- A conducting plate under the satellite antenna of a robotic mower. It shields the antenna from signals reflected by the ground and from the electronics below.
- Datum: the antenna's centre.
- Antenna: a round foot, 76 mm across, with three holes for 2.9 mm screws on a radius of 34 mm, 120° apart, the first straight ahead. The same screws go on through the plate into three plastic bosses of 6.4 mm.
- Room: a tray's wall stands 53 mm ahead of the centre; posts begin 63 mm to the sides.
- Load: only the antenna's 90 g, in jolts.
- Damp air under an open cover, no direct rain. 30,000 a year.

A ground plane works better the further it reaches past the antenna, so the room sets its size. The wall at 53 mm allows a disc of 100 mm with 3 mm to spare. That is 12 mm more than the antenna's foot all round.

Any good conductor will do electrically. Aluminium 5052 is light and withstands damp air without a coating. At 1 mm the plate is stiff enough to stay flat on three bosses, and it adds only about 21 g (π × 50² × 1 mm × 2.7 g/cm³).

The three holes measure 3.3 mm, a free fit for the screws. With a round outline and no bends, one press stroke pierces and blanks the whole part. It has no front or back, and fits in any of three positions.

The model, in CadQuery:

```python
"""Ground plane."""

import cadquery as cq

SMALL_CLEAR_D = 3.3
ANTENNA_SCREW_R = 34
GROUND_PLANE_D = 100
GROUND_PLANE_T = 1


result = (
    cq.Workplane("XY")
    .circle(GROUND_PLANE_D / 2)
    .polarArray(ANTENNA_SCREW_R, 0, 360, 3)
    .circle(SMALL_CLEAR_D / 2)
    .extrude(GROUND_PLANE_T)
)
```
